- Keeps stray light off a servo motor's optical code disc and holds the LED that shines through it.
- Datum: top face of the encoder's metal ring, z = 0, on the shaft axis.
- Ring: bore 34, free for 2 below z = 0. Its posts leave a radius of 19.9 free above.
- Ring notch towards the LED: 7.6 wide, 2 deep.
- Code disc: 36 across, underside at z = 5.3, turning at up to 6000 rpm.
- Hub: 11.7 across from z = 0.6, 20 across from z = 3.3.
- Circuit board's underside at z = 7.8.
- LED: 4.2 across, on a 5 mm rim 1 thick, at radius 14.5. Its lens must end 1.5 under the disc. A flat cable, 5 x 0.3, leaves outward from beneath.
- Glue holds the LED in this part, and this part on the ring.
- About 95 °C, no load.
- One a motor, 20,000 a year.

The LED's height and radius have to come from the shape, without adjustment. A cup moulded in black PBT with glass does that, blocks light and stands the heat.

The LED goes in from below, and its rim bears on the cup's underside at z = 0. Its 3.8 mm body then ends 1.5 mm under the disc. A boss 3.2 mm high with a 4.4 mm bore keeps it upright and stays just below the hub's flange.

The wall is 19.8 mm in outer radius and 1.2 thick, about 0.6 mm clear of the disc's edge. It rises to 7 mm, past the disc and 0.8 short of the board. The 14 mm centre hole clears the hub by 1.15 mm a side.

A skirt 33.8 mm across centres the cup in the ring. It is cut away for the flat cable. Two keys in the ring's notch set the angle and leave 5.7 mm between them for the 5 mm cable.

The part in CadQuery (millimetres):

```python
"""Light shield. A cup round the code disc; z = 0 lies on the encoder's metal ring, and the LED stands on +X."""

from math import radians, tan
import cadquery as cq

MOULDED_PLAY = 0.1  # where a moulding fits metal
ENCODER_PILOT_D = 34
TRACK_R = 14.5
FLEX_NOTCH_W = 7.6
SHIELD_KEY_W = 0.8
SHIELD_R, SHIELD_T, SHIELD_H, SHIELD_SKIRT, SHIELD_HOLE_D = 19.8, 1.2, 7, 1.4, 14
LED_D = 4.2
LED_BOSS_H = 3.2
FLEX_W = 5
LOW = (True, True, False)


def slope(angle, length):
    return length * tan(radians(angle))


def turned(points, rounds=()):
    """A section of (radius, z) corners, revolved about Z; rounds: (radius, corner, corner, ...)."""
    section = cq.Sketch().polygon([*points, points[0]])
    for radius, *corners in rounds:
        for k in corners:
            corner = cq.selectors.NearestToPointSelector((*points[k], 0))
            section = section.vertices(corner).fillet(radius).reset()
    return cq.Workplane("XZ").placeSketch(section).revolve(360, (0, 0, 0), (0, 1, 0))


skirt_r, lean = ENCODER_PILOT_D / 2 - MOULDED_PLAY, slope(1, SHIELD_H)
shield = turned([(SHIELD_HOLE_D / 2, 0), (skirt_r - SHIELD_T, 0), (skirt_r - SHIELD_T + 0.05, -SHIELD_SKIRT), (skirt_r - 0.05, -SHIELD_SKIRT),
                 (skirt_r, 0), (SHIELD_R, 0), (SHIELD_R - lean, SHIELD_H), (SHIELD_R - SHIELD_T, SHIELD_H),
                 (SHIELD_R - SHIELD_T - lean, SHIELD_T), (SHIELD_HOLE_D / 2 + 0.05, SHIELD_T)], [(0.6, 8)])

flex_gap = cq.Workplane("XY", origin=(skirt_r, 0, -SHIELD_SKIRT)).box(
    2 * (skirt_r - TRACK_R), FLEX_W + 0.6, SHIELD_SKIRT, centered=LOW)
led = cq.Vector(TRACK_R, 0, 0)
led_boss = cq.Solid.makeCone(LED_D / 2 + 1.2, LED_D / 2 + 1.1, LED_BOSS_H, pnt=led)
led_hole = cq.Solid.makeCone(LED_D / 2 + MOULDED_PLAY, LED_D / 2 + MOULDED_PLAY + 0.05, LED_BOSS_H, pnt=led)

# keys in the ring's notch
key_h = SHIELD_SKIRT - 0.4
keys = (
    cq.Workplane("XY", origin=(skirt_r + 1.5, 0, -key_h))
    .rarray(1, FLEX_NOTCH_W - SHIELD_KEY_W - 3 * MOULDED_PLAY, 1, 2)
    .box(2.4, SHIELD_KEY_W, key_h, centered=LOW)
)

result = shield.cut(flex_gap).union(cq.Workplane(obj=led_boss)).cut(cq.Workplane(obj=led_hole)).union(keys)
```
